Needed: 30,000 a year of the bearing and stop for a drone's folding plastic arm. It sits fast in the arm and encloses a spring detent.

Datum: pin axis, z up from the hinge's lower face, angles anticlockwise from above.
- Fixed ring: 11.6 mm diameter up to z 3.1. Its stop lug spans radii 5 to 6.55 mm, ±11°, up to z 2. Relative to this part it moves from 0° (folded) to −108.7° (open).
- Pin: 3 mm. A retaining ring on it, 7 × 0.5 mm, must lie below z 14.2.
- Detent disc: 11.4 mm, with an ear 2.8 mm wide to radius 7.2 mm at 65.65°, up to z 8.2. The ear takes its torque from this part.
- Spring: 11 mm outside, from z 5 to 12.6, pushing up with 59 to 75 N.
- Thrust washer: nylon, 7.6 mm inside, 12 mm outside, from this part's top at z 14.2 to the hinge's upper face at z 14.7. It takes the spring's push.
- Arm bore: 13.25 mm at the bottom, narrowing 0.65° a side, with a slot 4.7 mm wide to radius 8.1 mm at 65.65°, up to z 9.4.
- Rotor lift tilts the arm with 1.15 N m.

The tilting moment acts between a ring at the bottom and the pin at the top, about 10 mm apart, so each bearing takes some 115 N. Plastic would wear there. I use 420 stainless, hardened, and metal injection moulding for a thin cup with many features.

The cup is 13.2 mm outside with a wall of about 0.75 mm. Its 11.66 mm bore runs on the fixed ring. At the top, a boss inside the spring makes the 3.03 mm pin bore 3.3 mm long, and a 0.7 mm recess takes the retaining ring.

The detent's ear needs a channel at 65.65°. I let that channel bulge outward, so its outside is also the key in the arm's slot. One feature thus carries torque from detent to arm, and adhesive holds the cup in its bore.

A window through the lower wall spans 130.7°. The lug takes up 22° of it and leaves 108.7° of travel, with steel meeting steel at both ends. Inside and outside taper so that the mould releases.

CAD program (FreeCAD, mm):

```python
"""Mirrored hinge sleeve."""

import math
import FreeCAD as App
import Part
from FreeCAD import Vector

FOLD = 108.7
HINGE_GAP = 14.7
ROOT_PLAY = 0.4
ROOT_ROOF = 1.6
PIN_D = 3
PIN_PLAY = 0.03
SHIM = 0.5
KEEPER = (7, 0.5)
CAM_BORE = 11.66
CAM_BASE = 1.6
CAM_LIFT = 1.5
CAM_RAMP = 17
CAM_PITCH = 120
SLEEVE_D = 13.2
SLEEVE_WALL = 0.75
SLEEVE_TOP = HINGE_GAP - SHIM
STOP_HALF = 11
STOP_R = 6.55
STOP_HEIGHT = 2
EAR_R = 7.2
EAR_WIDTH = 2.8
EAR_HEIGHT = 3.6
PRELOAD_ANGLE = (CAM_PITCH - FOLD) / 2
CAM_REST = CAM_LIFT * PRELOAD_ANGLE / CAM_RAMP
SLIDER_Z = CAM_BASE + CAM_LIFT + CAM_REST


def oblong(u0, u1, v0, v1, z):
    """A closed rectangular wire at height z."""
    return Part.makePolygon([Vector(u0, v0, z), Vector(u1, v0, z), Vector(u1, v1, z), Vector(u0, v1, z), Vector(u0, v0, z)])


def peg(d, start, end, draft=0.0):
    """A round of diameter d at start that narrows toward end by the draft angle."""
    base = Vector(0, 0, start)
    direction = Vector(0, 0, math.copysign(1, end - start))
    length = abs(end - start)
    if draft:
        return Part.makeCone(d / 2, d / 2 - length * math.tan(math.radians(draft)), length, base, direction)
    return Part.makeCylinder(d / 2, length, base, direction)


def polar(radius, angle):
    return radius * math.cos(math.radians(angle)), radius * math.sin(math.radians(angle))


def sector(inner, outer, start, end, z):
    """A closed wire: the part of a ring between two angles."""
    spots = [[Vector(*polar(r, a), z) for a in (start, (start + end) / 2, end)] for r in (inner, outer)]
    return Part.Wire([
        Part.Arc(*spots[0]).toShape(),
        Part.LineSegment(spots[0][2], spots[1][2]).toShape(),
        Part.Arc(*spots[1][::-1]).toShape(),
        Part.LineSegment(spots[1][0], spots[0][0]).toShape(),
    ])


def stop_sector(inner, outer, start, end, base, low, high):
    """The stop lug or its pocket, with the sizes given at base and drafted upward."""
    leans = [(z, (z - base) * math.tan(math.radians(0.7))) for z in (low, high)]
    return Part.makeLoft([sector(inner + lean, outer - lean, start + math.degrees(lean / STOP_R), end - math.degrees(lean / STOP_R), z) for z, lean in leans], True, True)


EAR_TURN, EAR_TOP = -PRELOAD_ANGLE - CAM_PITCH / 2, SLIDER_Z + EAR_HEIGHT + CAM_LIFT


def ear_way(margin, low, high, draft=0.6):
    """A block round the sliding cam's ear, larger by margin."""
    length, half = EAR_R + margin, EAR_WIDTH / 2 + margin
    inset = (high - low) * math.tan(math.radians(draft))
    block = Part.makeLoft([
        oblong(0, length, -half, half, low),
        oblong(inset, length - inset, -half + inset, half - inset, high),
    ], True, True)
    return block.rotated(Vector(0, 0, 0), Vector(0, 0, 1), EAR_TURN)


def make_hinge_sleeve(bore=PIN_D + PIN_PLAY):
    """x points to the stop lug of the folded arm. The ear's channel is also the key in the arm."""
    seat = SLEEVE_TOP - ROOT_ROOF
    cup = peg(SLEEVE_D, ROOT_PLAY, SLEEVE_TOP, draft=0.65)
    cup = cup.fuse(ear_way(0.15 + SLEEVE_WALL, ROOT_PLAY, EAR_TOP + SLEEVE_WALL)).removeSplitter()
    cup = cup.cut(peg(CAM_BORE, ROOT_PLAY, seat, draft=0.5))
    cup = cup.cut(ear_way(0.15, ROOT_PLAY, EAR_TOP))
    cup = cup.cut(stop_sector(4, STOP_R + 1, -STOP_HALF, FOLD + STOP_HALF, 0, 0, STOP_HEIGHT + 0.15))
    cup = cup.fuse(peg(5.4, seat, seat - 2.4, draft=2)).removeSplitter()
    cup = cup.cut(peg(KEEPER[0] + 0.4, SLEEVE_TOP, SLEEVE_TOP - KEEPER[1] - 0.2))
    cup = cup.cut(peg(bore, 0, HINGE_GAP))
    return cup.removeSplitter()


bore = PIN_D + PIN_PLAY
shape = make_hinge_sleeve(bore)

result = shape.mirror(Vector(0, 0, 0), Vector(0, 1, 0))
Part.show(result)
```
